Please design the seal where a drone's boom leaves its plastic canopy. It keeps dust and drizzle out and stops the thin shell from chafing on the tube.

The boom is a 32 mm tube. The canopy is 1.4 mm thick and comes in an upper and a lower half, which meet at the boom's axis. Each half has half of a 40 mm hole, concentric with the boom. The canopy's outer face is square to the boom at the seam, and curves inward by about 1.4 mm at the hole's top and bottom. Measured from that face at the seam, 20 mm of boom are free inward before the next fitting. From 8 mm in, the body's lower plate lies under the boom, with its top 20 mm below the boom's axis.

The upper half is lifted off for service and must drop back over the seal without fiddling. The seal stays on the boom meanwhile. It carries no load beyond vibration, but lives in sun and wet. There are four on each aircraft, 800 a year.

Sun and wet point to EPDM, pressed in a two-plate tool that parts at the flange's back face.

The bore is 31.04 mm, 3% under the boom, so the collar grips the tube and needs no glue. Stretching it also swells the neck from 40 mm to about 40.7 mm, which presses it into the canopy's 40 mm hole.

A flange 46 mm across and 3 mm thick lies outside the shell and covers the hole's edge by 3 mm all round. Its outer corner is rounded.

Behind the flange the neck is straight for 2 mm, enough for the 1.4 mm wall near the seam. From there it tapers to 39 mm at its inner end, 14 mm in, which keeps within the free length. At the hole's top and bottom the wall reaches nearly 3 mm in, where the taper has taken less than 0.1 mm off the 0.7 mm of squeeze. The flange stands off the shell there, and the neck alone seals. Over the lower plate's edge the stretched neck is about 40.2 mm across, so it presses on the plate by about 0.1 mm, which the rubber takes up.

CAD program (build123d, mm):

```python
"""Boom collar. Rubber; z runs out along the boom, from the flange's back."""

from build123d import *

BOOM_D = 32
STRETCH = 0.03
BOOM_HOLE, COLLAR_D, COLLAR_T, COLLAR_DEEP = 40, 46, 3, 14


def sketch(points, plane=Plane.XY):
    """A polygon on a plane; a point's third number rounds that corner."""
    with BuildSketch(plane) as shape:
        with BuildLine():
            Polyline([p[:2] for p in points], close=True)
        make_face()
        for x, y, radius in (p for p in points if len(p) > 2):
            fillet(shape.vertices().sort_by_distance((x, y, 0))[0], radius)
    return shape.sketch


def turn_z(profile, mode=Mode.ADD):
    """Revolves (radius, z) points."""
    revolve(sketch(profile, Plane.XZ), Axis.Z, mode=mode)


with BuildPart() as collar:
    bore = BOOM_D * (1 - STRETCH) / 2
    neck = BOOM_HOLE / 2
    turn_z([(bore, -COLLAR_DEEP), (neck - 0.5, -COLLAR_DEEP), (neck, -2), (neck, 0), (COLLAR_D / 2, 0), (COLLAR_D / 2, COLLAR_T, 2), (bore, COLLAR_T)])

result = collar.part
```
